- Job: fixed guard over the spinning laser scanner on top of a robot vacuum. It keeps furniture and hands off the rotor and lets the beam out all round.
- Datum: the scanner's spin axis, and the top of the collar on which the guard stands.
- Rotor: radius 29 mm, top 15 mm above the collar. Its light leaves by a laser port 13 mm to one side of the axis and returns through a 9 mm lens 12 mm to the other side, all between 1.5 and 10.5 mm.
- Collar: 75.6 mm across, in a panel opening of 76.3 mm. Four 2.5 mm holes on a radius of 34.9 mm, at 45° to the direction of travel; 2.2 mm tapping screws come up through them and stand 5.5 mm proud.
- Height: at most 30 mm above the collar.
- Load: 24 N sideways, when the robot drives under a low sofa edge at full push.
- Indoors, dusty. 60,000 a year.

The light band must stay open, so this is a cap on four legs. The cap is 76 mm across and its rim starts at 12 mm, 1.5 mm above the highest light. Its roof is 2 mm thick with its underside at 17 mm, which leaves 2 mm over the rotor; the top is at 19 mm. The 12 mm slot under the rim stops a hand but not a finger, and the light leaves no room to close it further. The rotor's motor gives at most 0.01 N m, about 0.3 N at the rotor's edge, so a finger stops it unhurt.

The legs stand over the screw holes and clear the rotor by 3.2 mm. They are 5.4 mm thick at the roof and taper to 5.1 mm. Each blocks the laser over about 9° of the rotor's turn and, about 42° away, shades the lens over about 25°, by up to 70%; the map has to tolerate both. The 24 N shared by four legs 12 mm long gives about 5 MPa at their upper ends, even if the feet were free to tilt, so ABS is ample.

I mould it in one piece, parted at the cap's rim. Pilot holes of 1.7 mm run 9 mm up the legs, deeper than the screws reach. The top edge is rounded by 2.5 mm, so that a sofa's fringe slides off, and a shallow groove rings the roof.

The part in build123d (millimetres):

```python
"""Turret. z = 0 is the floor, so the collar's top is at z = 77; the scanner's axis stands at x = 0, y = -20."""

import math
from build123d import *

WALL = 2
DRAFT = 0.5
SMALL_PILOT = 1.7
HEIGHT, TOP = 96, 77  # over the turret and over the panel
SCANNER_AT = (0, -20)
TURRET_R, TURRET_LEG_R, TURRET_LEG_D, TURRET_LEGS = 38, 34.9, 5.4, 4


def polar(r, degrees, centre=(0, 0)):
    return centre[0] + r * math.cos(math.radians(degrees)), centre[1] + r * math.sin(math.radians(degrees))


TURRET_LEG_AT = [polar(TURRET_LEG_R, 45 + k * 360 / TURRET_LEGS, SCANNER_AT) for k in range(TURRET_LEGS)]


def discs(d, *centres):
    with BuildSketch() as sketch:
        with Locations(*(centres or [(0, 0)])):
            Circle(d / 2)
    return sketch.sketch


def rings(outer, inner, *centres):
    return discs(outer, *centres) - discs(inner, *centres)


def prism(sketch, z0, z1, draft=DRAFT, plane=Plane.XY):
    """The sketch extruded from z0 to z1; the draft narrows it toward z1."""
    start = plane.offset(z0)
    neutral = Plane(start.origin, plane.x_dir, plane.z_dir * math.copysign(1, z1 - z0))
    solids = []
    for face in sketch.faces():
        solid = Solid.extrude(start * face, plane.z_dir * (z1 - z0))
        sides = [f for f in solid.faces() if abs(f.normal_at().dot(plane.z_dir)) < 0.5]
        solids.append(solid.draft(sides, neutral, draft) if draft else solid)
    return Part(Compound(solids).wrapped)


def pad(sketch, z0, z1, draft=DRAFT, plane=Plane.XY):
    add(prism(sketch, z0, z1, draft, plane))


def pocket(sketch, z0, z1, draft=DRAFT, plane=Plane.XY):
    add(prism(sketch, z0, z1, draft, plane), mode=Mode.SUBTRACT)


brim = HEIGHT - 7
with BuildPart() as turret:
    pad(discs(2 * TURRET_R, SCANNER_AT), brim, HEIGHT, 2)
    fillet(turret.edges().group_by(Axis.Z)[-1], 2.5)
    pocket(discs(2 * (TURRET_R - WALL), SCANNER_AT), brim, HEIGHT - WALL, 2)
    pocket(rings(2 * TURRET_R - 9, 2 * TURRET_R - 11.5, SCANNER_AT), HEIGHT, HEIGHT - 0.4, 10)
    leg = prism(discs(TURRET_LEG_D, (TURRET_LEG_R, 0)), HEIGHT - WALL, TOP)
    with Locations(SCANNER_AT):
        with PolarLocations(0, TURRET_LEGS, 45):
            add(leg)
    pocket(discs(SMALL_PILOT, *TURRET_LEG_AT), TOP, TOP + 9)

result = turret.part
```
